Used grinding water leaves a machine's stainless pan through a soft hose, and passes a service plate at the rear, where the customer connects his own hose. We need the hose connection for both places, preferably the same piece.

- Both hoses have a bore of 32 and are held by worm-drive clips 12 wide.
- Pan: upright stainless wall 2 thick, hole 32.2, its centre 17 above the pan's floor.
- Service plate: stainless, 2.5 thick, hole 32.2. Hoses are pushed on from both sides.
- Flow is 5 L/min by gravity, deionised water with silicon slurry.
- Joints at wall and plate must be watertight for good.
- Two per machine, 120 a year.

A plain length of 304 tube does both jobs. It is 32 outside, to suit the hoses' bore, and welds to stainless sheet without a seal that could age. It is only sawn and deburred, inside and out; a burr would score the hoses as they are pushed on.

The length of 70 comes from the service plate. With the tube set through it at mid-length, at least 32 stands out on each side, room for a 12 wide clip with hose to spare. In the pan's wall the same length sits flush inside and stands 68 out.

A wall of 1.5 is enough to weld to 2 and 2.5 sheet, and leaves a bore of 29. At 5 L/min the water would move at only 0.13 m/s in a full bore.

The bore's lowest point lies 17 − 14.5 = 2.5 above the pan's floor, so a shallow pool stays behind and has to be rinsed out. There is no bead on the ends; the clips alone hold the hoses.

The model, in FreeCAD:

```python
"""Drain stub."""

import FreeCAD as App
import Part
from FreeCAD import Vector

DRAIN_D = 32
DRAIN_WALL = 1.5
STUB_L = 70


def ring(outer, inner, z0, z1):
    base = Vector(0, 0, z0)
    return Part.makeCylinder(outer / 2, z1 - z0, base).cut(Part.makeCylinder(inner / 2, z1 - z0, base))


stub = ring(DRAIN_D, DRAIN_D - 2 * DRAIN_WALL, 0, STUB_L)

result = stub
Part.show(result)
```
